This part carries a 12 kg gearmotor low in a lift unit's frame. Take x from the frame's left face and y rearwards from the motor's axis.

- **Below:** two cross members, 40 mm wide, with their middles at y = -143 and 127 mm and an 8 mm slot along each top. A rail, level with them, covers x = 230 to 310 mm.
- **Beside:** 40 mm posts stand on that rail from x = 230 to 270 mm. One ends at y = -123 mm, the other begins at y = 107 mm.
- **In front:** the frame's foot, 3 mm steel, stands across the whole front with its rear face at y = -163 mm. It rises 16 mm above the cross members.
- **Above:** the motor's feet, 12 mm thick, with holes for M8 at x = 179 and 244 mm, y = ±72 mm. There is no access from below.
- **Load:** a chain at x = 287 mm pulls with 1.6 kN at rated torque and up to 2.3 kN at peak, rearwards and 62° upwards. It pulls on the front of a sprocket of 43 mm pitch radius, whose axis is 106 mm above the feet's underside.
- **Adjustment:** the motor must be able to shift 4 mm each way along y, to set the chain.

With no access from below, the motor's screws need threads in the plate itself. I use 12 mm 6061-T6, which gives M8 a thread of one and a half diameters. An M8 × 25 through foot and washer enters it by 11.4 mm and stops short of the rail underneath.

The peak pull has a level part of 1.08 kN and a lift of 2.0 kN. The level part tries to tip the motor: 1.08 kN × 106 mm = 114 N m. The sprocket's torque, 2.3 kN × 43 mm = 99 N m, tips it the same way. Over the 144 mm between the feet's holes that is 1.5 kN on the front pair; half the lift makes it 2.5 kN, or 1.25 kN a screw. The chain runs 75 mm beyond the screws' middle, which adds 2.0 kN × 75 mm / 65 mm = 2.3 kN to the right-hand pair. The front right-hand screw so bears about 2.4 kN; M8 has ample reserve.

The outline is laser-cut. The plate is 305 mm long and reaches both cross members, where four slots, 9 mm wide and 8 mm between end centres, have room for the 4 mm shift each way. A front edge flush with the cross member, at y = -163 mm, would lie against the frame's foot, and the motor couldn't shift forward at all, which is the way that tightens the chain. I therefore set the edge 5 mm back, at y = -158 mm, where it clears the foot by 1 mm at full shift. The step at the post is at y = -115 mm. Its middle widens to x = 260 mm, so that the right-hand screws stand over the rail. At the ends it steps back to x = 228 mm to pass the posts, with 8 mm clear along y, twice the shift. A 76 × 114 mm window takes out metal that carries no screw. Black anodising finishes it.

The part in FreeCAD (millimetres):

```python
"""Motor plate."""

import FreeCAD as App
import Part
from FreeCAD import Vector

CLEAR = {3: 3.4, 4: 4.5, 5: 5.5, 6: 6.6, 8: 9, 10: 11}  # ISO 273 medium
P = 40
H = P / 2
WIDTH = 270
TOWER_Y = 270
NOSE = H
FRONT = TOWER_Y + H
MOTOR_Y = 163
MOTOR_PLATE_T = 12
MOTOR_BOLTS = [(x, y) for x in (179, 244) for y in (-72, 72)]
MOTOR_PLATE_X = 150
MOTOR_PLATE_BOLTS = (168, 212)
MOTOR_SLIDE = 8
FOOT_GAP = MOTOR_SLIDE / 2 + 1  # behind the frame's foot: the shift forward and 1 mm clear


def round_corners(solid, radius):
    """Fillet the upright edges of a plate."""
    return solid.makeFillet(radius, [e for e in solid.Edges if e.BoundBox.ZLength > MOTOR_PLATE_T / 2])


def slot(x, y, length, width):
    """A slot along y, length between its centres, as a solid to cut."""
    r, a, b = width / 2, y - length / 2, y + length / 2
    outline = Part.Wire([
        Part.LineSegment(Vector(x + r, a, 0), Vector(x + r, b, 0)).toShape(),
        Part.Arc(Vector(x + r, b, 0), Vector(x, b + r, 0), Vector(x - r, b, 0)).toShape(),
        Part.LineSegment(Vector(x - r, b, 0), Vector(x - r, a, 0)).toShape(),
        Part.Arc(Vector(x - r, a, 0), Vector(x, a - r, 0), Vector(x + r, a, 0)).toShape(),
    ])
    return Part.Face(outline).extrude(Vector(0, 0, MOTOR_PLATE_T))


y0, y1, inner, notch = -MOTOR_Y, TOWER_Y + P - MOTOR_Y, WIDTH - P - 2, P + MOTOR_SLIDE
points = [(MOTOR_PLATE_X, y0 + FOOT_GAP), (inner, y0 + FOOT_GAP), (inner, y0 + notch), (WIDTH - 10, y0 + notch), (WIDTH - 10, y1 - notch),
          (inner, y1 - notch), (inner, y1), (MOTOR_PLATE_X, y1)]
face = Part.Face(Part.makePolygon([Vector(x, y, 0) for x, y in points + points[:1]]))
plate = round_corners(face.extrude(Vector(0, 0, MOTOR_PLATE_T)), 4)

window = Part.makeBox(76, 114, MOTOR_PLATE_T, Vector((MOTOR_PLATE_X + WIDTH - 10) / 2 - 76 / 2, -114 / 2, 0))
plate = plate.cut(round_corners(window, 10))
for x in MOTOR_PLATE_BOLTS:
    for y in (NOSE, FRONT):
        plate = plate.cut(slot(x, y - MOTOR_Y, MOTOR_SLIDE, CLEAR[8]))
for x, y in MOTOR_BOLTS:
    plate = plate.cut(Part.makeCylinder(4, MOTOR_PLATE_T, Vector(x, y, 0)))  # M8

result = plate
Part.show(result)
```
